Design the middle of a servo motor's housing, which holds the wound stator between two castings. z runs back from its front face; y is up.

- Core: 76 across with four corner lobes, bore 45, z 12.5 to 58.7. The coils' bobbins start at z 5.9; the connection board's pins end at 67.7. A 44.1 rotor turns inside.
- Front casting: spigot 74.36, 4.3 long, with a 72 × 1.5 O-ring in its groove, plus 0.4 for a heat pad.
- Earth pin: pressed into the core at (34.5, 20.5), 2.2 across, standing out 8 in front; a 3 × 1 O-ring round it seals on the front face.
- Rear casting: face at z 69, register 72, 4.6 deep, with a 72 × 1.5 O-ring. The screw heads of the brake inside it reach forward to z 71.2, 65.5 across.
- M4 tie screws at (21.8, 36.5) and its quarter turns, 2 kN each.
- Dowels at (21, -35.4): front 4 × 10, standing out 4; rear 6 × 10, standing out 3.
- Power socket: base 23.2 × 14.8 × 4, middle x -12.6, z 58.3, top at y 43.7.
- M6 heads pass each corner, 31.8 from both mid-planes. Frame 80 square.

It passes 8.4 N m and 55 W, and 152 N sideways at z 120.5. Coolant splashes; 30,000 a year.

The core leaves only 2 mm to the frame's flats, and the coils need something solid round them to lose their heat. One material can do both, so I mould filled bakelite round the wound stator and let it be the housing. As a thermoset it stays firm at winding temperature.

The corners are cut back to 25.7 from the middle for the M6 heads. In front, 1.2 of compound covers the bobbins: enough to close them in, and a short way for heat to the pad. At the rear a 71.96 spigot enters the casting and carries the O-ring. Two round mandrels leave the bore, and meet in the core's middle. In the core they are straight and 44.96 across: with a draft that took them from 45.1 in the middle to 45.4 at the core's ends, they wouldn't enter its 45. They draw out straight there because the compound touches them only in the slots' mouths, 3 wide. From the core's ends the bore widens by 0.5° from 45.26, just inside the bobbins' 45.3, which widens by 0.6°. The rotor clears the compound by 0.43. Any film that creeps into the 0.02 round the mandrels is brushed off the teeth.

Both registers and the rear end face are turned from the core's bore, because the rotor's gap is only 0.45. The arbor's jaws bear on the teeth alone, as the compound between them stands 0.02 proud. The front end face is milled from the same bore, round the earth pin that stands 8 out of it. The sideways load bends the joint with 152 × 0.1205 = 18 N m; the tie screws' 8 kN, 40 from the edge, resist 320. A pedestal 3.7 high surrounds the socket.

The model, in CadQuery:

```python
"""Stator body; z = 0 is its front face.

Stations such as core_z and power_at's second value are distances behind the motor's mounting face, which lies body_z = 11 in front of that.
"""

from math import atan2, cos, degrees, hypot, pi, radians, sin, sqrt, tan
import cadquery as cq

frame = 80
arm_half = 25.7
recess_r = 6.3
edge_r = 1
arm_draft = 1
tie_at = (21.8, 36.5)  # one tie screw; the pattern turns with the frame
core_at = (-21, 35.4)
tie_hole = 4.5
lead_in, edge_break = 0.5, 0.3
slip = 0.04  # play of pilots and registers, off the shaft
glue_gap = 0.1
body_z = 11
housing_z = 80
seal_d = 72
seal_room_d = 74.4
spigot_h = 4.3
heat_pad_gap = 0.4
sheet_t, sheets = 0.35, 132
core_z, core_length = 23.5, sheets * sheet_t
core_d, core_bore = 76, 45
teeth, tooth_w, slot_mouth = 12, 7, 3
shoe_u, yoke_u = 24.2, 33.3  # from the axis to the back of a shoe and to the yoke
lobe_at, lobe_r = (-20.5, 34.5), 3.5
earth_d, earth_z, earth_length = 2, 3, 75.7
knurl_d, knurled_sheets = 2.2, 12  # the earth pin's knurl bites in the first sheets
knurl_length = core_z - earth_z + knurled_sheets * sheet_t
film_t = 0.25
liner_gap = 0.1
bobbin_wall = 1.2
bobbin_floor = 2
bobbin_h = 6.6
liner_length = core_length + 2 * bobbin_floor
pole_gap = 1.4  # resin between neighbouring bobbins
terminal_at, terminal_w, terminal_length = (34.8, 5.5), 0.8, 7.5  # a square pin on each side of a rear bobbin
terminal_depth = 2.9
post_size = (3, 3.2, 4.4)
bobbin_gate, gate_vestige = (2, 1.2), 0.5  # wide, high: on the back of a bobbin's sill; what is left of it stands so far proud at most
coil_inset, end_build = film_t + 0.1, 4.2
coil_hole = tooth_w + 2 * coil_inset
board_t = 1.6
ring_board_z = core_z + core_length + bobbin_h
ring_board_d, ring_board_tab = (48.4, 73.8), (-23.5, -6, 38.7)  # tab: from x, to x, top
earth_hole = 2.2
body_length = housing_z - body_z
body_draft = 0.5  # of the bore, outside the core
mandrel_d = (44.96, 45.26)  # in the core, which is 45, and at its ends, where the bobbins are 45.3
bare = 0.1  # teeth and bobbins are drawn so much nearer the axis, so that no film of compound is left on them
front_recess, rear_recess_d, rear_recess_z = spigot_h + heat_pad_gap, 68, 81
dowel_d = 6
dowel_depth = 7
flange_dowel = (4, 10)
flange_dowel_depth = 6
pedestal_x, pedestal_z, pedestal_h, pedestal_draft = 0.5, (60.3, 78.3), 3.7, 5
power_at = (-12.6, 69.3)
power_base = (23.2, 14.8, 4)
power_pins, power_pin_d, power_pin_y, power_pin_z = (-8.6, -12.6, -16.6, -21.4), 1.2, 37, 73  # U, V, W, earth
half = frame / 2
tooth_slope = tan(radians(180 / teeth))
recess_root = arm_half + (half - arm_half) * tan(radians(arm_draft))
ON_FLOOR = (True, True, False)


def four_times(*points):
    """The points, and their copies at each quarter turn."""
    return [(x * c - y * s, x * s + y * c) for c, s in ((1, 0), (0, 1), (-1, 0), (0, -1)) for x, y in points]


core_places = four_times(core_at)
dowel_at, earth_at = core_places[2], four_times(lobe_at)[3]


def turned(*points):
    """A body of revolution about z through (diameter, z)."""
    return cq.Workplane("XZ").polyline([(d / 2, z) for d, z in points]).close().revolve(360, (0, 0, 0), (0, 1, 0))


def drafted(d, length, angle):
    """The diameter at the far end of a face that narrows by its draft."""
    return d - 2 * length * tan(radians(angle))


def drilled_hole(d, depth):
    """Blind, with the drill's point; from z = 0 down."""
    return turned((0, 0), (d, 0), (d, -depth), (0, -depth - 0.3 * d))


def at_each_tooth(body, start=0.0):
    """Copies of the body, turned about z."""
    turns = [cq.Location((0, 0, 0), (0, 0, 1), start + i * 360 / teeth) for i in range(teeth)]
    return cq.Workplane("XY").newObject([body.val().moved(turn) for turn in turns])


def slot_side(u, gap):
    """How far from a tooth's middle its slot ends at u, less half the gap to the neighbour."""
    return u * tooth_slope - gap / 2 * sqrt(1 + tooth_slope**2)


def mirrored(*points):
    return [*[(u, -v) for u, v in points], *points[::-1]]


def stator_outline():
    """Four lobes fill the corners that have no tie screw, and lead heat out."""
    r = core_d / 2
    x, y = lobe_at
    side, bend = x - lobe_r, lobe_r * sqrt(0.5)
    root_x = side - lobe_r  # the middle of the fillet between lobe and circle
    root_y = sqrt((r + lobe_r) ** 2 - root_x**2)
    a = atan2(-root_y, -root_x)
    points = four_times(
        (x, r),
        (x - bend, y + bend), (side, y),
        (side, root_y),
        (root_x + lobe_r * cos(a / 2), root_y + lobe_r * sin(a / 2)), (root_x + lobe_r * cos(a), root_y + lobe_r * sin(a)),
        (-r * cos(a / 2), -r * sin(a / 2)), (-r, 0),
    )
    outline = cq.Workplane("XY").moveTo(0, r)
    for i in range(0, len(points), 8):
        p = points[i:i + 8]
        outline = outline.lineTo(*p[0]).threePointArc(p[1], p[2]).lineTo(*p[3]).threePointArc(p[4], p[5]).threePointArc(p[6], p[7])
    return outline.close()


def stator_core():
    """The sheets, open only at the slots' mouths, as the rest of the slots is full; z = 0 is the front end."""
    inner, m, a = core_bore / 2 - 1.5, slot_mouth / 2, pi / teeth
    corner = (shoe_u - m * sin(a)) / cos(a)
    mouth = (
        cq.Workplane("XY")
        .polyline([(inner, -m), (corner, -m), (shoe_u / cos(a), 0), (corner, m), (inner, m)])
        .close()
        .extrude(core_length)
    )
    return (
        stator_outline()
        .extrude(core_length)
        .cut(cq.Workplane("XY").circle(core_bore / 2 - bare).extrude(core_length))
        .cut(at_each_tooth(mouth, 180 / teeth))
    )


def slot_corners(u):
    """The corners of a polygon that has a flat across each tooth, at u from the axis."""
    r, a = u / cos(pi / teeth), pi / teeth
    return [(r * cos((2 * i + 1) * a), r * sin((2 * i + 1) * a)) for i in range(teeth)]


def pole_outline(u0, u1):
    return mirrored((u0, slot_side(u0, pole_gap)), (u1, slot_side(u1, pole_gap)))


terminals = [(terminal_at[0], side * terminal_at[1]) for side in (-1, 1)]
terminal_z = post_size[2] - terminal_depth


def bobbin_body():
    """A floor on the tooth's end, a flange on the shoe, and on the yoke a sill with a wall and two posts; z = 0 is the core's end face."""
    post_u, post_v, post_h = post_size
    on_yoke = cq.Workplane("XY", origin=(yoke_u, 0, 0))
    flange = (
        cq.Workplane("XY")
        .polyline(pole_outline(core_bore / 2 - 1, shoe_u))
        .close()
        .extrude(bobbin_h)
        .cut(cq.Workplane("XY").circle(core_bore / 2 + 0.15 - bare).extrude(bobbin_h))
    )
    return (
        cq.Workplane("XY", origin=((shoe_u + yoke_u) / 2, 0, 0))
        .box(yoke_u - shoe_u + 1, tooth_w, bobbin_floor, centered=ON_FLOOR)
        .union(flange)
        .union(on_yoke.box(post_u, 2 * terminal_at[1], bobbin_floor, centered=(False, True, False)))
        .union(on_yoke.box(bobbin_wall, tooth_w, bobbin_h, centered=(False, True, False)))
        .union(cq.Workplane("XY").pushPoints([(yoke_u + post_u / 2, v) for _, v in terminals]).rect(post_u, post_v).extrude(post_h))
        # the gate's vestige, round which the compound forms a pocket
        .union(cq.Workplane("XY", origin=(yoke_u + post_u, 0, 0)).box(2 * gate_vestige, *bobbin_gate, centered=ON_FLOOR))
    )


def coil_section(u):
    build = slot_side(u, liner_gap + 2 * coil_inset) - coil_hole / 2
    return cq.Sketch().rect(coil_hole + 2 * build, liner_length + 2 * min(build, end_build)).vertices().fillet(build + 0.5)


def coil_body():
    """The winding; z = 0 is the core's middle."""
    return (
        cq.Workplane("YZ", origin=(shoe_u, 0, 0))
        .placeSketch(coil_section(shoe_u), coil_section(yoke_u).moved(cq.Location((0, 0, yoke_u - shoe_u))))
        .loft(ruled=True)
    )


def wound_pole():
    """A coil with its two bobbins and its pins; z = 0 is the core's middle."""
    bobbin = bobbin_body().translate((0, 0, core_length / 2))
    pins = (
        cq.Workplane("XY", origin=(0, 0, core_length / 2 + terminal_z))
        .pushPoints(terminals)
        .rect(terminal_w, terminal_w)
        .extrude(terminal_length)
    )
    # the coil's end and its wraps, close under the board, are one block
    block_u = post_size[0] + 1.3 * end_build
    block = (
        cq.Workplane("XY", origin=(yoke_u + post_size[0] - block_u, 0, core_length / 2))
        .box(block_u, 2 * terminal_at[1] + post_size[1], bobbin_h, centered=(False, True, False))
    )
    return coil_body().union(bobbin).union(bobbin.rotate((0, 0, 0), (1, 0, 0), 180)).union(block).union(pins)


def ring_board():
    x0, x1, top = ring_board_tab
    inner, outer = ring_board_d[0] / 2, ring_board_d[1] / 2
    # for the power socket
    tab = (
        cq.Workplane("XY")
        .center((x0 + x1) / 2, (top + inner) / 2)
        .rect(x1 - x0, top - inner)
        .extrude(board_t)
        .edges("|Z")
        .fillet(1)
    )
    # for the earth pin
    slot = (
        cq.Workplane("XY")
        .center(0.9 * earth_at[0], 0.9 * earth_at[1])
        .slot2D(0.2 * hypot(*earth_at) + 2 * earth_hole, 2 * earth_hole, degrees(atan2(earth_at[1], earth_at[0])))
        .extrude(board_t)
    )
    return (
        cq.Workplane("XY")
        .circle(outer)
        .extrude(board_t)
        .union(tab)
        .union(slot)
        .edges("|Z")
        .filter(lambda e: abs(hypot(e.Center().x, e.Center().y) - outer) < 0.01 and e.Center().y > 1)
        .fillet(0.6)
        .cut(cq.Workplane("XY").circle(inner).extrude(board_t))
    )


earth_pin_outline = [(0, 0), (knurl_d - 0.6, 0), (knurl_d, lead_in), (knurl_d, knurl_length - lead_in), (earth_d, knurl_length), (earth_d, earth_length - lead_in),
                     (earth_d - 0.6, earth_length), (0, earth_length)]


def make_earth_pin():
    return turned(*earth_pin_outline)


def power_block():
    """The socket, in its place, with its four pins, bent rearward through the connection board."""
    top = half + pedestal_h
    block = (
        cq.Workplane("XZ", origin=(power_at[0], top, power_at[1] - body_z))
        .rect(*power_base[:2])
        .extrude(power_base[2])
        .edges("|Y")
        .fillet(1)
    )
    start, bend = top - power_base[2] + 0.5, 1.2
    root, tip = power_pin_z - body_z, ring_board_z + board_t + 0.8 - body_z
    for x in power_pins:
        path = (
            cq.Workplane("YZ", origin=(x, 0, 0))
            .moveTo(start, root)
            .lineTo(power_pin_y + bend, root)
            .tangentArcPoint((-bend, bend))
            .lineTo(power_pin_y, tip)
            .wire()
            .val()
        )
        block = block.union(cq.Workplane("XZ", origin=(x, start, root)).circle(power_pin_d / 2).sweep(path))
    return block


def wound_stator():
    """What stands in the mould: core, poles, board, earth pin and power socket; z = 0 is the body's front face."""
    front = core_z - body_z
    # the liners, with the coils in them
    liners = (
        cq.Workplane("XY", origin=(0, 0, front - bobbin_floor))
        .polyline(slot_corners(yoke_u))
        .close()
        .polyline(slot_corners(shoe_u))
        .close()
        .extrude(liner_length)
    )
    return (
        stator_core()
        .translate((0, 0, front))
        .union(liners)
        .union(at_each_tooth(wound_pole().translate((0, 0, front + core_length / 2))))
        .union(ring_board().translate((0, 0, ring_board_z - body_z)))
        .union(make_earth_pin().translate((*earth_at, earth_z - body_z)))
        .union(power_block())
    )


def body_bore():
    """The flange's register, and the room that the two mandrels leave; they meet in the core's middle."""
    front, depth, recess = core_z - body_z, front_recess, rear_recess_z - body_z
    rear, end = front + core_length, body_length + spigot_h
    inside, beyond = mandrel_d
    return turned((0, 0), (seal_room_d + 2 * lead_in, 0), (seal_room_d, lead_in), (seal_room_d, depth), (drafted(beyond, depth - front, body_draft), depth),
                  (beyond, front), (inside, front), (inside, rear), (beyond, rear),
                  (drafted(beyond, rear - recess, body_draft), recess), (drafted(rear_recess_d, end - recess, 2), recess),
                  (rear_recess_d, end), (0, end))


def frame_body():
    return (
        cq.Workplane("XY")
        .polyline(four_times((half, arm_half), (recess_root, recess_root), (arm_half, half)))
        .close()
        .extrude(body_length)
        .edges("|Z")
        .filter(lambda e: hypot(e.Center().x, e.Center().y) < half)
        .fillet(recess_r)
        .edges("|Z")
        .filter(lambda e: max(abs(e.Center().x), abs(e.Center().y)) > half - 0.01)
        .fillet(edge_r)
    )


def body_skin():
    """The body's outside, solid; z = 0 is its front face."""
    end, spigot_d = body_length + spigot_h, seal_d - slip
    z0, z1 = (z - body_z for z in pedestal_z)
    lean, top = pedestal_h * tan(radians(pedestal_draft)), half + pedestal_h
    # the pedestal of the power socket is flush with the recess
    pedestal = (
        cq.Workplane("YZ", origin=(pedestal_x, 0, 0))
        .polyline([(half - 1.5, z0 - lean), (half, z0 - lean), (top, z0), (top, z1), (half, z1 + 2 * lean), (half - 1.5, z1 + 2 * lean)])
        .close()
        .extrude(-(arm_half + pedestal_x))
    )
    beside = (
        cq.Workplane("XY", origin=(0, 0, z0 - 1))
        .polyline([(pedestal_x, half), (pedestal_x + 1, half), (pedestal_x + 1, top), (pedestal_x - lean, top)])
        .close()
        .extrude(z1 - z0 + 2)
    )
    return (
        frame_body()
        .union(pedestal)
        .cut(beside)
        .edges(">Y")
        .chamfer(edge_break)
        # rear spigot
        .union(turned((0, body_length), (spigot_d, body_length), (spigot_d, end - lead_in), (spigot_d - 2 * lead_in, end), (0, end)))
    )


result = (
    body_skin()
    .cut(body_bore())
    .cut(wound_stator())
    .cut(cq.Workplane("XY").pushPoints(four_times(tie_at)).circle(tie_hole / 2).extrude(body_length))
    .cut(drilled_hole(dowel_d + glue_gap, dowel_depth).translate((*dowel_at, body_length)))
    .cut(drilled_hole(flange_dowel[0] + glue_gap, flange_dowel_depth).rotate((0, 0, 0), (1, 0, 0), 180).translate((*dowel_at, 0)))
)
```
